- Inboard half of a two-piece wheel rim for a small air tyre with a tube, on a tracked robot. Six a robot, 180 a year.
- Datum: the tyre's middle plane, z inboard, in mm.
- The outboard half's flat disc meets this one at z 0.
- Hub: 44 mm pilot, and a flange 88 across that clamps against this part from the inboard side. A 1 mm chamfer leaves its face 86 across. Four M8 screws on a 72 circle pass through.
- Tyre 4.10/3.50-4: the bead sits on a diameter of 100 from z 15 to 22.5. The tyre's wall then flares to 128 across at z 34, and needs support.
- The inner tube lies against this part. The valve is in the other half.
- Loads: 2.1 bar of air, and 900 N of wheel load in a shock.
- Mud, water and grit.

A round, thin-walled cup at 180 a year suits spinning: one mandrel, no press tools. DC01 steel, 1.2 mm thick, spins well, and yellow zinc plating protects it.

The section is a flat disc, a cylinder and a flare. The cylinder's outside is 100 mm for the bead. Past 24 mm it opens to about 128 mm, and the rim ends at 35 mm, just beyond the point where the tyre's wall needs holding.

The bend inside has a 3 mm radius, so the flat reaches 91 mm and the hub's 88 mm flange lies fully on it. That leaves little free disc for the air to bend. Margin at 2.1 bar is not shown, though. Out to the tyre's widest point, 184 mm across, the air pushes this half inboard with 0.21 x π x (92² - 50²) = 3.9 kN, or 12.7 N per mm round the cylinder. The flange's face ends 6.4 mm inside the middle of the cylinder's wall, so the sheet carries up to 81 N mm per mm. In 1.2 mm that is about 340 MPa, and DC01 yields at 140 to 280 before spinning hardens it. The round shape takes a share that this sum leaves out, so a pressure test must decide before any wheel is used. If the rim takes a set, the sheet must be 2 mm, which brings the same sum to about 115 MPa.

The bore is 44.3 mm for the pilot, and the four holes are 9 mm. There is no other opening, so the tube lies on unbroken sheet.

CAD program (FreeCAD, mm):

```python
"""Plain rim half. The inboard half: the tube lies on unbroken sheet."""

import math
import FreeCAD as App
import Part
from FreeCAD import Vector

BOTH = (1, -1)  # the two faces of the sheet
CLEAR = {2.5: 2.9, 3: 3.4, 4: 4.5, 5: 5.5, 6: 6.6, 8: 9, 10: 11}  # clearance holes, ISO 273 medium


def sin(angle):
    return math.sin(math.radians(angle))


def cos(angle):
    return math.cos(math.radians(angle))


def ring_of(circle, count=4, first=45):
    """Evenly spaced places on a bolt circle."""
    return [(circle / 2 * cos(first + 360 * k / count), circle / 2 * sin(first + 360 * k / count)) for k in range(count)]


TYRE_BEAD = 100
RIM_T, RIM_D, RIM_DEEP, RIM_SEAT, RIM_BOLTS = 1.2, 128, 35, 24, 72
HUB_D = 44


def outline(*points):
    """A polygon; a third number rounds that corner."""
    corners = [Vector(p[0], p[1], 0) for p in points]
    bends = []
    for k, (point, corner) in enumerate(zip(points, corners)):
        if len(point) == 3:
            r = point[2]
            back = (corners[k - 1] - corner).normalize()
            ahead = (corners[(k + 1) % len(corners)] - corner).normalize()
            half = back.getAngle(ahead) / 2
            start = corner + back * (r / math.tan(half))
            middle = corner + (back + ahead).normalize() * (r / math.sin(half) - r)
            end = corner + ahead * (r / math.tan(half))
            bends.append((start, middle, end))
        else:
            bends.append((corner,))
    edges = []
    for bend, following in zip(bends, bends[1:] + bends[:1]):
        if len(bend) == 3:
            edges.append(Part.Arc(*bend).toShape())
        edges.append(Part.LineSegment(bend[-1], following[0]).toShape())
    return Part.Face(Part.Wire(edges))


def folded(points, thick, radius):
    """The section of a bent sheet, from the corners of its middle line and the inside radius."""
    points = [Vector(x, y, 0) for x, y in points]
    runs = [(b - a).normalize() for a, b in zip(points, points[1:])]
    sides = [Vector(-d.y, d.x, 0) for d in runs]
    mitres = [sides[0], *[(a + b) * (1 / (1 + a.dot(b))) for a, b in zip(sides, sides[1:])], sides[-1]]
    turns = [0, *[math.copysign(1, a.cross(b).z) for a, b in zip(sides, sides[1:])], 0]
    edges = []
    for s in BOTH:
        edge = []
        for p, m, t in zip(points, mitres, turns):
            q = p + m * (s * thick / 2)
            edge.append((q.x, q.y, radius + thick * (t != s)) if t else (q.x, q.y))
        edges.append(edge)
    return outline(*edges[0], *edges[1][::-1])


RIM_LINE = [(HUB_D / 2 + 0.15, RIM_T / 2), ((TYRE_BEAD - RIM_T) / 2, RIM_T / 2), ((TYRE_BEAD - RIM_T) / 2, RIM_SEAT + 0.5), (RIM_D / 2 - 3.5, RIM_SEAT + 5.5), (RIM_D / 2 - 0.7, RIM_DEEP)]

section = folded(RIM_LINE, RIM_T, 3).rotated(Vector(0, 0, 0), Vector(1, 0, 0), 90)
rim = section.revolve(Vector(0, 0, 0), Vector(0, 0, 1), 360)
holes = [Part.makeCylinder(CLEAR[8] / 2, 4 * RIM_T, Vector(x, y, -2 * RIM_T)) for x, y in ring_of(RIM_BOLTS)]
rim = rim.cut(holes)

result = rim
Part.show(result)
```
